Service staff look into and reach the rear wafer loader through one hinged door, 60 a year, which closes a field 455 mm wide and 2,020 high between its seams, with the frame's face 20 behind the door's. Seen from outside and measured from the lower left corner of that field, a weld-on continuous hinge 1,500 long fills the left gap of 4, its fixed leaf lying 1.85 thick on the frame; a flush latch for an opening 42 × 110 sits at (395, 900), and a pane 185 × 835 × 4 at (187.5, 1,436). Magnetic interlock heads of 250 N hold the shut door from behind at x = 285, 61 to 86 below the upper seam, and reach 17.7 forward of the frame's face.

The interlock holds by magnets, so the skin must be steel. I take 1.5 mm DC01, laser-cut and folded, and powder coated only once the hinge is welded to both the left flange and the frame; 60 a year would not pay for a press tool.

The face is 447 × 2,014, which leaves 4 at each side and 3 above and below. The upper and lower flanges are 20 deep: they land on the frame and stop the door while the magnets still have their gap. The side flanges are only 18 deep, because the hinge's fixed leaf lies 1.85 thick on the frame behind one of them. At full depth that flange would strike the leaf before the door was shut.

All four flanges end 4.5 short of the corners, so they fold without meeting and need no corner weld. The window opening is 155 × 805, which gives the pane a lap of 15 all round for bonding from behind.

The part in CadQuery (millimetres):

```python
"""Loader rear window door.

Seen from outside, x runs to the right and y up from the middle of its face;
the lower left corner of the field lies at (-227.5, -1010).
SKIRT, LOADER_TOP, LATCH_Z and WINDOW_Z are heights from the floor.
"""

import cadquery as cq

SKIRT = 130  # floor to the underside of every cabinet
SKIN = 20  # face of the doors to face of the rails
SHEET = 1.5
PANEL_BEND = 3
DOOR_DEPTH = 18
DOOR_GAP = 4
ROW_GAP = 3
LATCH_HOLE = (42, 110)
LOADER_TOP = 2150
LOADER_WINDOW = (155, 805)
WIDTH = 455
LATCH_IN = 60
LATCH_Z = 1030
WINDOW_X, WINDOW_Z = -40, 1566


def folded(plane, across, depth, along, t=SHEET, r=PANEL_BEND):
    """A sheet with its face on z = 0 and two flanges folded toward -z; r is the inside radius."""
    edge, bend = across / 2, r + t
    return (
        cq.Workplane(plane)
        .moveTo(edge, -depth)
        .lineTo(edge, -bend)
        .tangentArcPoint((-bend, bend))
        .lineTo(-edge + bend, 0)
        .tangentArcPoint((-bend, -bend))
        .lineTo(-edge, -depth)
        .lineTo(-edge + t, -depth)
        .lineTo(-edge + t, -bend)
        .tangentArcPoint((r, r))
        .lineTo(edge - bend, -t)
        .tangentArcPoint((r, -r))
        .lineTo(edge - t, -depth)
        .close()
        .extrude(along / 2 - bend, both=True)
    )


def tray(w, h, depth=SKIN, cuts=(), t=SHEET, side_depth=None):
    """A panel with its face on z = 0 and four flanges folded toward -z."""
    panel = folded("XZ", w, side_depth or depth, h, t).union(folded("YZ", h, depth, w, t))
    for x, y, width, height in cuts:
        opening = (
            cq.Workplane("XY")
            .center(x, y)
            .rect(width, height)
            .extrude(-t)
            .edges("|Z")
            .fillet(min(2 * t, min(width, height) / 4))
        )
        panel = panel.cut(opening)
    return panel


def door():
    """Its upper and lower flanges stop it on the frame; those at its sides clear the hinge."""
    mid = (SKIRT + LOADER_TOP) / 2
    cuts = [
        (WINDOW_X, WINDOW_Z - mid, *LOADER_WINDOW),
        (WIDTH / 2 - LATCH_IN, LATCH_Z - mid, *LATCH_HOLE),
    ]
    return tray(WIDTH - 2 * DOOR_GAP, LOADER_TOP - SKIRT - 2 * ROW_GAP, SKIN, cuts, SHEET, DOOR_DEPTH)


result = door()
```
